The wrist of a robot is driven by a short duplex chain, 08B-2, with fixed centres 88.6 mm apart. As it wears it goes slack. Design the small piece that presses on one run from outside to take up the slack.

An M6 × 16 set screw in the chain case adjusts it, square to the run and over the chain's middle. The case leaves a pocket 24 mm long along the chain and 6.3 mm high above its plates, with its upper corners rounded to 6 mm. The chain's middle plates form a band 6.2 mm wide. The outer plates begin 10.8 mm from the middle, and should not be touched.

When the load reverses, this run pulls with up to 7.1 kN and pushes back with about 330 N for each millimetre that it is bowed. The chain creeps at under 1 m/min, lightly greased, and must not be scored. Yearly need: 30.

Steel plates slide over this piece, so it is acetal, which runs on steel with little grease and wears before the chain does. At 30 a year it is turned from rod and tapped; a mould would never pay.

It is a disc of 18 mm diameter and 6 mm height. Being round, it works at any angle about its screw. Its 9 mm radius stays 1.8 mm short of the outer plates, so it bears on the middle band alone. The edge toward the chain has a 1 mm chamfer, so that plates run on without catching. The other edge has 2 mm, which clears the pocket's rounded corners.

The M6 thread is blind, flat-bottomed and 4.5 mm deep from the screw's side. In a through thread nothing would keep the screw's tip back from the chain: once the shoe presses on the plates, their friction can hold it from turning, and the screw would wind on through it and score the chain. Here a floor of 1.5 mm stops the tip, so the screw turns the shoe along with it and pushes it in. The thread needs a bottoming tap; if its last turn stays shallow, the screw only stops a little sooner. With the hole closed by its floor, about 96 mm² face the band. With the chain bowed by 1 mm, 330 N gives 3.4 MPa, which acetal bears at this speed. But that bow takes up only 0.02 mm of wear. At 4 mm, 1320 N gives 14 MPa, near the most that acetal should carry, and only in short peaks; this takes up 0.4 mm, a tenth of a percent of the chain's 356 mm. So the shoe copes only with the first wear: 1% would need a bow of 12 mm. Once the screw has moved the shoe in by 4 mm, four turns, the chain must be renewed.

CAD program (build123d, mm):

```python
"""Chain shoe. Sits on the tip of its set screw, and bears on the chain's middle plates."""

import math
from build123d import *

PITCH = {3: 0.5, 4: 0.7, 5: 0.8, 6: 1.0, 8: 1.25, 10: 1.5, 12: 1.75}  # ISO 261, coarse
CLEARANCE = {3: 3.4, 4: 4.5, 5: 5.5, 6: 6.6, 8: 9, 10: 11, 12: 13.5}  # ISO 273, medium
CAP_HEAD = {3: 5.5, 4: 7, 5: 8.5, 6: 10, 8: 13, 10: 16, 12: 18}
FLUSH = "ISO10642"
SET = "ISO4026"
UP = (0, 0, 1)
HERE = Location()


def facing(point, out, x_dir=None):
    """A place whose z points along out."""
    return Plane(Vector(point), x_dir=x_dir, z_dir=Vector(out)).location


def runs(circles):
    """The straight runs (start, end, direction) of a band laid anticlockwise along circles (x, y, r); r < 0 turns it the other way."""
    found = []
    for (x0, y0, r0), (x1, y1, r1) in zip(circles, circles[1:]):
        angle = math.atan2(y1 - y0, x1 - x0) + math.asin((r0 - r1) / math.hypot(x1 - x0, y1 - y0))
        out = Vector(math.sin(angle), -math.cos(angle))
        found.append((Vector(x0, y0) + out * r0, Vector(x1, y1) + out * r1, Vector(-out.Y, out.X)))
    return found


def band(circles, closed=True, grown=0.0):
    """The lines and arcs of that band, moved outward by grown."""
    circles = [(x, y, r + grown) for x, y, r in circles]
    straight, edges = runs(circles + circles[:closed]), []
    for (start, end, way), following in zip(straight, straight[1:] + [straight[0] if closed else None]):
        edges.append(Edge.make_line(start, end))
        if following and (following[0] - end).length > 1e-5:
            edges.append(Edge.make_tangent_arc(end, way, following[0]))
    return edges


def outline(circles, grown=0.0):
    """The face inside a closed band."""
    return Face(Wire(band(list(circles), True, grown)))


def corners(points):
    """The circles that round the corners (x, y, radius) of an anticlockwise polygon; no radius leaves a corner sharp."""
    circles = []
    for k, (x, y, *radius) in enumerate(points):
        if not radius:
            circles.append((x, y, 0))
            continue
        come, go = (Vector(x, y) - Vector(*points[k - 1][:2])).normalized(), (Vector(*points[(k + 1) % len(points)][:2]) - Vector(x, y)).normalized()
        turn = math.atan2(come.cross(go).Z, come.dot(go))
        centre = Vector(x, y) + (go - come).normalized() * (radius[0] / math.cos(turn / 2))
        circles.append((centre.X, centre.Y, math.copysign(radius[0], turn)))
    return circles


def lathe_section(profile):
    """Half the section of a turned piece from (diameter, z) corners, anticlockwise; a third figure is a chamfer, or a radius if negative."""
    flat, points = [Vector(d / 2, z) for d, z, *_ in profile], []
    for k, (here, (_, _, *edge)) in enumerate(zip(flat, profile)):
        if edge and edge[0] > 0:
            points += [tuple(here + (other - here).normalized() * edge[0])[:2] for other in (flat[k - 1], flat[(k + 1) % len(flat)])]
        else:
            points.append((here.X, here.Y, *(-r for r in edge)))
    return outline(corners(points))


def turned(profile, mode=Mode.ADD):
    revolve(Plane.XZ * lathe_section(profile), Axis.Z, mode=mode)


def cut_at(places, profile):
    """Sinks a round tool, given as (diameter, z) from its top to its tip, at each place."""
    tool = Solid.revolve(Face(Wire.make_polygon([(d / 2, 0, z) for d, z in [(0, profile[0][1]), *profile]])), 360, Axis.Z)
    with Locations(*places):
        add(tool, mode=Mode.SUBTRACT)


def bored(places, d, depth, lead=0.0):
    """Flat-bottomed seats."""
    cut_at(places, [(d + 2 * lead, 0), *[(d, -lead)] * bool(lead), (d, -depth), (0, -depth)])


def tapped(places, m, depth):
    """Blind threads; the tap drill goes two and a half pitches further."""
    core, deeper = round(m - PITCH[m] + 0.01, 1), depth + 2.5 * PITCH[m]
    cut_at(places, [(m, 0), (m, -depth), (core, -depth), (core, -deeper), (0, -deeper - 0.3 * core)])


class Screws:
    """Like screws. A place is the middle of the face under the head, its z pointing out of the work.
    frame: where the piece that is being drawn lies among those places."""

    def __init__(self, standard, m, length, points, out=UP):
        self.standard, self.m, self.length = standard, m, length
        self.tapped_to = length + round(1.7 * PITCH[m], 1)  # past the screw's tip by the tap's lead
        self.places = [p if isinstance(p, Location) else facing(p, out) for p in points]

    def on(self, side):
        """The same screws on the left (-1, as drawn) or on the right (1)."""
        flip = Vector(1, -side, 1)
        return Screws(self.standard, self.m, self.length, [facing(*([a * b for a, b in zip(v, flip)] for v in (p.position, p.z_axis.direction))) for p in self.places])

    def seen_from(self, frame):
        return [frame.inverse() * place for place in self.places]

    def clear(self, frame=HERE, sunk=0.0, edge=0.0):
        """Clearance holes, countersunk for flush heads, or counterbored sunk deep, with the mouth broken by edge."""
        hole, head = CLEARANCE[self.m], 2.24 * self.m
        if self.standard == FLUSH:
            mouth = [(head, 0), (hole, (hole - head) / 2)]
        else:
            bore = CAP_HEAD[self.m] + 1
            mouth = [(bore + 2 * edge, sunk), *[(bore, sunk - edge)] * bool(edge), (bore, 0), (hole, 0)] if sunk else [(hole, 0)]
        cut_at(self.seen_from(frame), [*mouth, (hole, -self.length), (0, -self.length)])

    def tap(self, frame=HERE):
        tapped(self.seen_from(frame), self.m, self.tapped_to)

    def tap_through(self, frame=HERE, more=12):
        bored(self.seen_from(frame), self.m, self.length + more)

    def threads(self, start, frame=HERE):
        """The tapped holes of a bought unit, whose face lies start under the heads."""
        return [{"male": False, "d": self.m, "pitch": PITCH[self.m], "from": (place * Pos(0, 0, -start)).position, "to": (place * Pos(0, 0, -self.tapped_to)).position} for place in self.seen_from(frame)]


SHOE_D = 18
SHOE_HIGH = 6
SHOE_THREAD = 4.5
SHOE_SCREW = Screws(SET, 6, 16, [(0, 0, SHOE_HIGH - SHOE_THREAD + 16)])
SHOE_PROFILE = [(0, 0), (SHOE_D, 0, 1), (SHOE_D, SHOE_HIGH, 2), (0, SHOE_HIGH)]

with BuildPart() as shoe:
    turned(SHOE_PROFILE)
    bored([Pos(0, 0, SHOE_HIGH)], SHOE_SCREW.m, SHOE_THREAD)  # a blind thread, whose floor stops the screw's tip

result = shoe.part
```
